Both ends of a robot's head are open between its front and rear walls. Each needs a guard over the moving coupling and stop lever inside, removable for setting the stops.

Heights are from the head's underside, widths from its middle.
- The head is 70 deep and 102 high. Its walls are 6 thick, centred 32 to the front and to the rear.
- Each wall's end face has M3 threads at heights 14 and 87.
- An air actuator, 40 wide, lies between heights 10 and 44. At one end of the head it stands out by 3 mm, at the other by 1.5 mm, and air fittings are screwed to it.
- The same part should fit both ends.
- It carries no load beyond being handled. It must not stand out more than 2 mm, screw heads aside.
- 600 a year.

A flat guard without load needs no bends, so it is laser cut from 1.5 mm 5052 sheet and black anodised. Being flat, the one part fits either end.

The outline is the head's own, 70 × 102, with corners of 1 mm. The actuator stands out at both ends, so the sheet is notched from below, 50 wide and 44.5 high. That leaves 5 mm on each side of the actuator and 0.5 mm above it, and keeps the room over it closed. The two legs beside the notch are 10 mm wide and cover the walls' ends.

Two 3.4 mm holes take the rear wall's screws, with 1.3 mm of sheet left to the edge. At the same heights, two slots of that width are open to the front edge and end at the front wall's threads.

CAD program (build123d, mm):

```python
"""Side cover."""

from build123d import *

CLEAR = {2.5: 2.9, 3: 3.4, 4: 4.5, 5: 5.5}
FOOT_Z = 13
FOOT_T = 8
BODY_D = 70
SHEET = 1.5
COLUMN_Z, COLUMN_H = FOOT_Z + FOOT_T, 66
LIFT_Z, LIFT_T = COLUMN_Z + COLUMN_H + 1, 8
FLOOR_Z, DECK_T, WALL_T, WALL_H = LIFT_Z + LIFT_T, 5, 6, 92
WALL_Z = FLOOR_Z + DECK_T
ROOF_Z = WALL_Z + WALL_H
HEAD_TOP = ROOF_Z + DECK_T
WALL_Y = (BODY_D - WALL_T) / 2
SHELF_Z = 140
SIDE_SCREW_Z, SIDE_NOTCH = (110, 183), 50

height = HEAD_TOP - FLOOR_Z
with BuildPart() as cover:
    with BuildSketch(Plane.YZ):
        with Locations((0, height / 2)):
            RectangleRounded(BODY_D, height, 1)
        RectangleRounded(SIDE_NOTCH, 2 * (SHELF_Z - FLOOR_Z) + 1, 1, mode=Mode.SUBTRACT)
        for z in SIDE_SCREW_Z:
            with Locations((WALL_Y, z - FLOOR_Z)):
                Circle(CLEAR[3] / 2, mode=Mode.SUBTRACT)
            with Locations((-BODY_D / 2, z - FLOOR_Z)):
                SlotCenterToCenter(WALL_T, CLEAR[3], mode=Mode.SUBTRACT)
    extrude(amount=SHEET / 2, both=True)

result = cover.part
```
